A key lock and a sliding interlock bolt guard the fuse door of a 10 kV kiosk. One bracket has to carry the lock and guide the bolt.

- Datum: the lock bolt's axis on the lock's seat, y = 0; x outward from the screen, z up.
- Lock: stands on the +y side, with two M6 screws at x ±25. Its 12 mm bolt reaches y −19 drawn back and −29 thrown.
- Sliding bolt: 46 × 6.35 mm, at x −26 to 20 and y −26.9 to −20.5. It moves upright, and its head must come to rest at z 100.
- Support: a steel screen with its face at x −48.7, and two M6 threads behind it at y 28, z ±70.
- The disc that the bolt enters may lie 3 mm off either way in y.
- Load: 1.17 kN toward the screen, on the sliding bolt at z −179.
- Free height: z −150 to 125. At y −34 to −27, though, the disc's drive rod swings up under the guide, to z −106 at x −34 and less further out.
- Unheated, damp steel housing. Yearly need: 200.

The lock's bolt has to meet a hole in the sliding bolt, so one piece should place both. I fold it from 4.76 mm S235, laser cut and zinced.

The web is the lock's seat, with a 12.5 mm hole and two M6 threads. Two flanges, 200 mm apart over their outsides, guide the sliding bolt through windows with 0.3 mm of play a side. The upper flange is also the stop at z 100.

The load hangs below the guide, so the lower flange takes more than the load itself: 1170 × 277 / 195 = 1.66 kN. On the window's edge that is 1660 / (4.76 × 6.35) = 55 MPa, which is low for this steel.

A third bend makes the foot against the screen. Its slots, 12.6 × 6.6 mm, let the guide shift 3 mm each way to line up with the disc. Flanges and foot stop short of each other at the corners, so their bends do not run together.

CAD program (OpenSCAD, mm):

```openscad
// Bolt guide. A channel that carries the fuse room's lock, whose seat is its origin; the door bolt slides through both flanges.
// Its foot is screwed to the screen, through slots that let the bolt be set in line with the disc.

$fn = 96;
eps = 0.01;

BOTH = [-1, 1];
SKIN = 2.28;
PLATE = 4.76;
THICK = 6.35;
PLAY = 0.5;
PIN_FLOAT = 0.3;
HOLE_M6 = 6.6;
INTERLOCK_SCREW = 25;
INTERLOCK_BOLT = 12;
SCREEN_X = 835;
PLUNGER_THREAD = 20;
DRIVE_BOLT_Y = 28;
DRIVE_FLANGE = 43;
DOOR_BOLT_X = [SCREEN_X + 25, SCREEN_X + 71];
BOLT_GUIDE_Z = [1090, 1290];
GUIDE_EDGE = SCREEN_X + 88;
GUIDE_FLOAT = 3;
ROOM_LOCK = [SCREEN_X + 51, (BOLT_GUIDE_Z[0] + BOLT_GUIDE_Z[1]) / 2];
GUIDE_SCREWS = [for (s = BOTH) ROOM_LOCK[1] + s * 70];

high = BOLT_GUIDE_Z[1] - BOLT_GUIDE_Z[0];
y = -(THICK + PLAY + PLUNGER_THREAD);
foot = SCREEN_X + SKIN - ROOM_LOCK[0];
end = GUIDE_EDGE - ROOM_LOCK[0];
back = DOOR_BOLT_X[0] - ROOM_LOCK[0];
edge = DOOR_BOLT_X[1] - ROOM_LOCK[0];
start = foot + 3 * PLATE;

// Points of an arc from angle a to angle b.
function arc(centre, r, a, b, steps = 24) =
    [for (i = [0 : steps]) let (v = a + (b - a) * i / steps) centre + r * [cos(v), sin(v)]];

// The section (y, z) of the channel, with its web's face at y = 0.
module trough(wide, low, t) {
    bottom = [-2 * t, 2 * t - wide / 2];
    top = [-2 * t, wide / 2 - 2 * t];
    polygon(concat(
        [[low, -wide / 2]],
        arc(bottom, 2 * t, -90, 0),
        arc(top, 2 * t, 0, 90),
        [[low, wide / 2], [low, wide / 2 - t]],
        arc(top, t, 90, 0),
        arc(bottom, t, 0, -90),
        [[low, t - wide / 2]]
    ));
}

// The section (x, y) of the web and the foot that is bent up from it.
module foot_section(t) {
    bend = [foot + 2 * t, t];
    polygon(concat(
        [[end, -t]],
        arc(bend, 2 * t, 270, 180),
        [[foot, DRIVE_FLANGE], [foot + t, DRIVE_FLANGE]],
        arc(bend, t, 180, 270),
        [[end, 0]]
    ));
}

module slot(long, wide, deep) {
    linear_extrude(deep)
        hull()
            for (s = BOTH)
                translate([s * (long - wide) / 2, 0]) circle(d = wide);
}

// The way for a lock's bolt and its two screws, through a plate that lies under the lock's place.
module interlock_holes(t) {
    translate([0, eps, 0]) rotate([90, 0, 0]) {
        cylinder(d = INTERLOCK_BOLT + PLAY, h = t + 2 * eps);
        for (s = BOTH)
            translate([s * INTERLOCK_SCREW, 0, 0]) cylinder(d = 6, h = t + 2 * eps);
    }
}

difference() {
    union() {
        translate([start, 0, 0]) rotate([90, 0, 90])
            linear_extrude(end - start) trough(high, y - 10, PLATE);
        linear_extrude(high - 6 * PLATE, center = true) foot_section(PLATE);
    }

    // door bolt
    translate([back - PIN_FLOAT, y - PIN_FLOAT, -high / 2 - eps])
        cube([edge - back + 2 * PIN_FLOAT, THICK + 2 * PIN_FLOAT, high + 2 * eps]);

    // foot screws
    for (z = GUIDE_SCREWS)
        translate([foot - eps, DRIVE_BOLT_Y, z - ROOM_LOCK[1]]) rotate([90, 0, 90])
            slot(HOLE_M6 + 2 * GUIDE_FLOAT, HOLE_M6, PLATE + 2 * eps);

    interlock_holes(PLATE);
}
```
